- Hinged front of a 2 kW spotlight. It holds the lens and carries accessories; it opens for lamp changes.
- Datum: centre of its back plane; z forward, angles anticlockwise from the right, seen from the front.
- Lens: 203 mm across, flat back, 7 mm rim, 0.65 kg. Clear opening at least 185 mm. Three spring clips, M3 screws on a 108.5 mm radius at 90, 210 and 330 degrees.
- Hinge: 4 mm rivets at (−108, −30) and (−110, 22).
- Accessory clips: seated on a 119 mm radius at 0, 180 and 270 degrees. Each has two M4 screws from inside at z = 28, 5.8 degrees to either side.
- Safety mount: M4 screws at 90 degrees, z = 14 and 28.
- Latch: a 6 mm sprung pin, pointing inward at 41 degrees, z = 14. The door may sag 0.9 mm.
- Accessories start at z = 40 and weigh 2.5 kg. Nearby metal reaches 290 °C.
- 1,500 a year.

A round seat with a round wall is a spinning job: 1 mm mild steel on a simple former, then drilled and painted with heat-proof paint.

The back has a 188 mm opening, so the seat reaches 7.5 mm under the lens's edge all round. The seat runs on to the wall, which leaves room outside the glass for the clip screws and the hinge rivets. The wall is 119 mm in outside radius, to fit the accessory clips, and 39 mm deep, so it ends before the first accessory. Its front edge flares out by 3.5 mm, which stiffens the thin wall. The bends have a 2 mm inside radius, twice the thickness.

The latch hole is 9 mm for a 6 mm pin, so a sagging door still latches. Its centre is at z = 14.75, not 14. The hole's rear edge then lies only 0.75 mm behind the pin, and the shut door can't rattle far forward.

The model, in CadQuery:

```python
"""Door."""

from math import asin, cos, degrees, radians, sin
import cadquery as cq

APERTURE = 188
DOOR_R, DOOR_T, DOOR_L, DOOR_FLARE, DOOR_BEND = 119, 1, 39, 3.5, 2
LENS_SCREW_R = 108.5
LENS_CLIP_AT = (90, 210, 330)
CLIP_SCREW_X = 12
CLIP_SCREW_Z = 28
CLIP_AT = (90, 180, 270)
CLIP_SPLAY = degrees(asin(CLIP_SCREW_X / DOOR_R))
SAFETY_SCREWS = (14, 28)
HINGE_RIVETS = [(-108, 30), (-110, -22)]
LATCH_AT = 41
LATCH_Z = 14
LATCH_PIN = 6
STRIKE_D, STRIKE_PLAY = 9, 0.75  # the pin's hole in the door is wide enough for its sag, and close behind the pin

# (angle from +X, height)
CLIP_HOLES = [(90 + a + s * CLIP_SPLAY, CLIP_SCREW_Z) for a in CLIP_AT for s in (-1, 1)]
SAFETY_HOLES = [(90, z) for z in SAFETY_SCREWS]
STRIKE = (LATCH_AT, LATCH_Z - STRIKE_PLAY + (STRIKE_D - LATCH_PIN) / 2)
DOOR_WALL_HOLES = [*[(place, 4.5) for place in CLIP_HOLES + SAFETY_HOLES], (STRIKE, STRIKE_D)]  # radial, outward
LENS_SCREWS = [(LENS_SCREW_R * cos(radians(a)), LENS_SCREW_R * sin(radians(a))) for a in LENS_CLIP_AT]
DOOR_RIVETS = [(x, -y) for x, y in HINGE_RIVETS]
DOOR_SEAT_HOLES = {3.4: LENS_SCREWS, 4.1: DOOR_RIVETS}

door = (
    cq.Workplane("XZ")
    .moveTo(APERTURE / 2, 0)
    .lineTo(DOOR_R - DOOR_T - DOOR_BEND, 0)
    .tangentArcPoint((DOOR_R, DOOR_T + DOOR_BEND), relative=False)
    .lineTo(DOOR_R, DOOR_L - DOOR_T - DOOR_BEND)
    .tangentArcPoint((DOOR_R + DOOR_BEND, DOOR_L - DOOR_T), relative=False)
    .lineTo(DOOR_R + DOOR_FLARE, DOOR_L - DOOR_T)
    .lineTo(DOOR_R + DOOR_FLARE, DOOR_L)
    .lineTo(DOOR_R + DOOR_BEND, DOOR_L)
    .tangentArcPoint((DOOR_R - DOOR_T, DOOR_L - DOOR_T - DOOR_BEND), relative=False)
    .lineTo(DOOR_R - DOOR_T, DOOR_T + DOOR_BEND)
    .tangentArcPoint((DOOR_R - DOOR_T - DOOR_BEND, DOOR_T), relative=False)
    .lineTo(APERTURE / 2, DOOR_T)
    .close()
    .revolve(360, (0, 0, 0), (0, 1, 0))
)

for d, places in DOOR_SEAT_HOLES.items():
    door = door.cut(cq.Workplane("XY").pushPoints(places).circle(d / 2).extrude(2 * DOOR_T, both=True))

for (angle, z), d in DOOR_WALL_HOLES:
    drill = (
        cq.Workplane("YZ", origin=(DOOR_R - 2 * DOOR_T, 0, z))
        .circle(d / 2)
        .extrude(4 * DOOR_T)
        .rotate((0, 0, 0), (0, 0, 1), angle)
    )
    door = door.cut(drill)

result = door
```
